An outdoor gate actuator has a hand drive for when its battery is flat. The driver reaches it through a threaded opening in the rear cover, and this part keeps that opening shut. Heights are from the seat face round the opening.

- Opening: M16 x 1.5, tapped 11 mm deep. Round its mouth is a recess 20 mm across and 1.2 mm deep that holds an O-ring 16 x 1.5.
- Room outside: 26 mm across and 7 mm high, so that nothing stands out of the cover.
- Room inside: a turning shaft 10 mm across ends 10.5 mm below the seat.
- It is opened with a flat screwdriver, 6.5 x 1.2 mm, down in the recess.
- Watertight to IP67 at rest, in mud and vibration, from -40 to +85 °C.
- The cover is zinc, and the thread must still come loose after years outdoors.
- 20,000 a year.

The plug must seal for years and then open by hand. Glass-filled nylon can't rust into the zinc thread, and one moulding gives head, thread and slot together.

- **Head:** 23 mm across, so it covers the 20 mm ring recess by 1.5 mm all round and presses the 1.5 mm ring down to 1.2. The ring must be cold-flexible NBR, good to -40 °C: the ordinary grade stiffens at about -30 °C. It is 4.5 mm high at the middle of its slight dome, below the 7 mm limit.
- **Thread:** M16 x 1.5 over 8 mm. That ends 2.5 mm short of the turning shaft.
- **Core:** the threaded part is hollow, 11 mm at the head and slightly wider at its end for draft. A solid 16 mm stud would shrink unevenly and distort the thread.
- **Slot:** two crossed slots, 8 mm long and 1.6 mm wide at the floor, let the blade enter at every quarter turn. They are 2.3 mm deep and widen outward by 4 degrees a side to leave the mould. Below them 2.2 mm of wall stays closed.

CAD program (CadQuery, mm):

```python
"""Override plug."""

from math import atan, cos, radians, sin, tan
import cadquery as cq

PLUG_D = 23
PLUG_H = 4.5
PLUG_DOME = 1
PLUG_M = 16
PLUG_L = 8


def pad(x, y, z0, z1, draft, r):
    """A round-cornered pad or pocket along Z, widening by draft toward z1."""
    grow = (z1 - z0) * tan(radians(draft))
    start = cq.Sketch().rect(x, y).vertices().fillet(r)
    end = cq.Sketch().rect(x + 2 * grow, y + 2 * grow).vertices().fillet(r + grow)
    return (
        cq.Workplane("XY")
        .placeSketch(
            start.moved(cq.Location((0, 0, z0))),
            end.moved(cq.Location((0, 0, z1))),
        )
        .loft(ruled=True)
    )


# its head is slightly domed
rim = PLUG_D / 2 - 0.2
dome_r = (rim**2 + PLUG_DOME**2) / (2 * PLUG_DOME)
half = atan(PLUG_DOME / rim)
dome_mid = (dome_r * sin(half), PLUG_H - dome_r * (1 - cos(half)))

bore_r = (PLUG_M - 5) / 2

plug = (
    cq.Workplane("XZ")
    .moveTo(0, 0)
    .lineTo(bore_r, 0)
    .lineTo(bore_r + PLUG_L * tan(radians(1)), -PLUG_L)
    .lineTo(PLUG_M / 2, -PLUG_L)
    .lineTo(PLUG_M / 2, 0)
    .lineTo(PLUG_D / 2, 0)
    .lineTo(rim, PLUG_H - PLUG_DOME)
    .threePointArc(dome_mid, (0, PLUG_H))
    .close()
    .revolve(360, (0, 0), (0, 1))
    .cut(pad(8, 1.6, PLUG_H - 2.3, PLUG_H, 4, 0.4))
    .cut(pad(1.6, 8, PLUG_H - 2.3, PLUG_H, 4, 0.4))
)

result = plug
```
